Two small fans, each 40 x 40 x 56 mm and 85 g, are screwed to a bracket at their outlet ends only. Their inlet ends hang free inside a server and need something underneath, so that knocks in transport don't work the screws loose. Measured from the server's middle, front and underside, the fans are centred at x 131 and 172. Their inlet ends are at y 410, and their undersides at z 44. The floor below is steel with its top at z 1.2, and it may be pierced. A card cage ends at y 389 and a circuit board begins at y 428. Air must still reach the inlets. One is needed per server, 3,000 a year.

One piece can serve both fans, because only 1 mm separates them. I make it a channel 50 mm wide, centred on the gap, so that 24.5 mm of it lies under each fan.

Its web stands at y 403, 7 mm ahead of the inlets. Both flanges turn back 14 mm. The upper one reaches 7 mm under the fans, level with their undersides at z 44. The lower one is the foot, with two rivet holes 34 mm apart, and it ends 11 mm before the circuit board. The whole rest stays below the fans, so it doesn't cover the inlets.

The load is small: half the weight of two fans is 0.8 N, and even ten times that in a knock is 8 N. Galvanised steel of 0.91 mm carries it. The blank is a rectangle with two holes, laser cut and bent twice.

CAD program (OpenSCAD, mm):

```openscad
/* Fan rest. */

$fn = 96;

T = 0.91;
T_TUB = 1.21;
CLEAR = 3.4;
FLOOR = T_TUB;
SMALL_FAN = [40, 56, 32, 3.5];
SMALL_FAN_Z = 64;
SMALL_FAN_X = [131, 172];
TAB_L = 14;
REST_X = (SMALL_FAN_X[0] + SMALL_FAN_X[1]) / 2;
REST_Y = 403;
REST_W = 50;
REST_RIVETS = [for (s = [-1, 1]) [REST_X + s * 17, REST_Y + 8.5]];

top = SMALL_FAN_Z - SMALL_FAN[0] / 2;

// Points of an arc about c, from angle a0 to a1
function arc(c, r, a0, a1, n = $fn / 4) =
    [for (i = [0 : n]) let (a = a0 + (a1 - a0) * i / n) c + r * [cos(a), sin(a)]];

// Bent sheet seen from the side: x along the tabs, y up
module rest_profile() {
    upper_bend = [REST_Y + 2 * T, top - 2 * T];
    lower_bend = [REST_Y + 2 * T, FLOOR + 2 * T];

    polygon(concat(
        [[REST_Y + TAB_L, top]],
        arc(upper_bend, 2 * T, 90, 180),
        arc(lower_bend, 2 * T, 180, 270),
        [[REST_Y + TAB_L, FLOOR], [REST_Y + TAB_L, FLOOR + T]],
        arc(lower_bend, T, 270, 180),
        arc(upper_bend, T, 180, 90),
        [[REST_Y + TAB_L, top - T]]
    ));
}

module rivet_holes() {
    for (p = REST_RIVETS)
        translate(p)
            cylinder(h = 5, d = CLEAR);
}

module rest() {
    difference() {
        translate([REST_X - REST_W / 2, 0, 0])
            rotate([90, 0, 90])
                linear_extrude(height = REST_W)
                    rest_profile();
        rivet_holes();
    }
}

rest();
```
